The motor of a boat's bait pump sits in a plastic cup (ABS), and you are designing the cup's lid, which is also the handle. The owner twists it 45 degrees with up to 4 N m to free the motor, pressing a lever with the thumb.

Heights are from the lid's lower rim, on the motor's axis.
- Cup: 90 mm outside, top at 8.6, and on it a 0.4 mm ridge that melts away in welding. All heights are with the lid resting on the unmelted ridge. The joint must be permanent and keep spray out.
- Motor: rear face at -4.5, with a 17.5 mm boss 4 mm high. Terminals stand 13 mm off the axis. Press the motor down through a 3 mm sponge washer, set to 2.2 mm.
- Lever: 14 mm wide, on a 3 mm pin at radius 52, height 12, reaching up to 51. A 6 mm spring (0.6 mm wire) pushes it outward at height 43.
- Two leads leave through a grommet for a 10 mm hole.

We need 5,000 a year.

ABS matches the cup, so the two can be welded by ultrasound. The lid's skirt laps 9 mm over the cup and hides the seam.

As a handle it is 94.5 mm across and 61 mm high, which gives the palm a hold and reaches past the lever's top. Six upright ribs stand out almost 3 mm for wet fingers; at 4 N m on a 50 mm radius they take 80 N between them.

A tube hangs from the roof to -1.9 mm. Once welding has sunk the lid by the ridge's 0.4 mm, that leaves 2.2 mm for the sponge washer, which keeps the motor pressed down and takes up moulding scatter. A tube ending at -2.3 mm would leave 2.2 mm only before welding, and then squeeze the washer to 1.8 mm. The tube's 17.8 mm bore centres the boss, and its outside clears the terminals.

Two cheeks stand 14.6 mm apart for the lever. Their 2.9 mm holes grip the 3 mm pin. A 4.4 mm stub enters the spring and keeps it in place.

Walls are about 3 mm, but 2 mm at the lap and 6 mm through the solid grip ribs, where sink marks must be expected. Slides form the spring seat and pin holes; the grommet's hole is drilled, as it lies at an angle to them.

The model, in OpenSCAD:

```openscad
// Pump cap.

$fn = 96;
FINE = 288;  // facets of the large rounds
eps = 0.01;

DRAFT = 1;
CORE_DRAFT = 0.6;
RIM_D = 90;
MOTOR_L = 66;
MOTOR_Z = 24.5;
BOSS_D = 17.5;
PAD_SET = 2.2;
CAP_D = 94.5;
CAP_H = 61;
CAP_Z = 95;
CAP_LAP = 9;
RIDGE = 0.4;  // melts away in welding, and the cap sinks by its height
GRIPS = 3;
GRIP_PITCH = 54;
GROMMET_Z = 39;
GROMMET_ANGLE = -63;
GROMMET_HOLE = 10;
PIVOT_X = -52;
PIVOT_Z = 12;
PIVOT_L = 21.5;
LEVER_W = 14;
PIVOT_EYE = 2.9;
SPRING_X = 4.5;
SPRING_Z = 31;
SPRING_D = 6;

// Revolves a profile of [diameter, height] points about z.
module revolved(profile) {
    rotate_extrude()
        polygon([for (p = profile) [p[0] / 2, p[1]]]);
}

// A boss that narrows by its draft from z0 to z1.
module peg(d, z0, z1, taper = CORE_DRAFT) {
    translate([0, 0, z0])
        cylinder(h = z1 - z0, d1 = d, d2 = d - 2 * (z1 - z0) * tan(taper));
}

// A drafted body with its top edge rounded by r.
module body(r = 5, steps = 24) {
    x = CAP_D / 2 - (CAP_H - r) * tan(DRAFT) - r / cos(DRAFT);
    arc = [
        for (i = [0 : steps])
            let (a = DRAFT + (90 - DRAFT) * i / steps)
                [x + r * cos(a), CAP_H - r + r * sin(a)]
    ];
    rotate_extrude($fn = FINE)
        polygon(concat([[0, 0], [CAP_D / 2, 0]], arc, [[0, CAP_H]]));
}

module rib() {
    translate([CAP_D / 2 - 1.5, 0, 0])
        revolved([[0, 0], [8.6, 0], [6.4, CAP_H - 6], [3, CAP_H - 3], [0, CAP_H - 3]]);
}

module cheek(l = 13, w = 3.6, r = 1) {
    hull()
        for (x = [-1, 1], y = [-1, 1])
            translate([x * (l / 2 - r), y * (w / 2 - r), 0])
                peg(2 * r, 0, PIVOT_Z + 10);
}

module seat() {
    peg(SPRING_D + 1, -3, 0);
    peg(SPRING_D - 1.6, -eps, 2);
}

module cavity() {
    revolved([
        [0, -eps], [RIM_D + 0.4, -eps], [RIM_D + 0.4, 0],
        [RIM_D + 0.2, CAP_LAP], [CAP_D - 6.8, CAP_LAP],
        [CAP_D - 8.2, CAP_H - 5], [CAP_D - 12, CAP_H - 3], [0, CAP_H - 3]
    ], $fn = FINE);
}

// a tube that centres the motor's rear boss and presses it down through the pad
module tube() {
    foot = MOTOR_Z + MOTOR_L + PAD_SET + RIDGE - CAP_Z;
    revolved([
        [BOSS_D + 0.3, foot], [BOSS_D + 3.5, foot],
        [BOSS_D + 4.7, CAP_H - 3], [BOSS_D + 4.7, CAP_H - 3 + eps],
        [BOSS_D - 0.9, CAP_H - 3 + eps], [BOSS_D - 0.9, CAP_H - 3]
    ]);
}

module grommet_hole() {
    rotate([0, 0, GROMMET_ANGLE])
        translate([CAP_D / 2 - 0.75 + 2 - 8, 0, GROMMET_Z])
            rotate([0, 90, 0])
                cylinder(h = 8, d = GROMMET_HOLE);
}

module pivot_hole() {
    translate([PIVOT_X, 0, PIVOT_Z])
        rotate([90, 0, 0])
            cylinder(h = 2 * PIVOT_L, d = PIVOT_EYE, center = true);
}

module cap() {
    difference() {
        union() {
            body();

            // grip ribs
            for (side = [0, 180], i = [0 : GRIPS - 1])
                rotate([0, 0, side + 90 - GRIP_PITCH + i * GRIP_PITCH])
                    rib();

            // cheeks for the lever
            for (y = [-(LEVER_W + 4.2) / 2, (LEVER_W + 4.2) / 2])
                translate([PIVOT_X + 2.5, y, 0])
                    cheek();

            // spring seat
            translate([PIVOT_X + SPRING_X, 0, PIVOT_Z + SPRING_Z])
                rotate([0, -90, 0])
                    seat();
        }
        cavity();
        grommet_hole();
        pivot_hole();
    }
    tube();
}

cap();
```
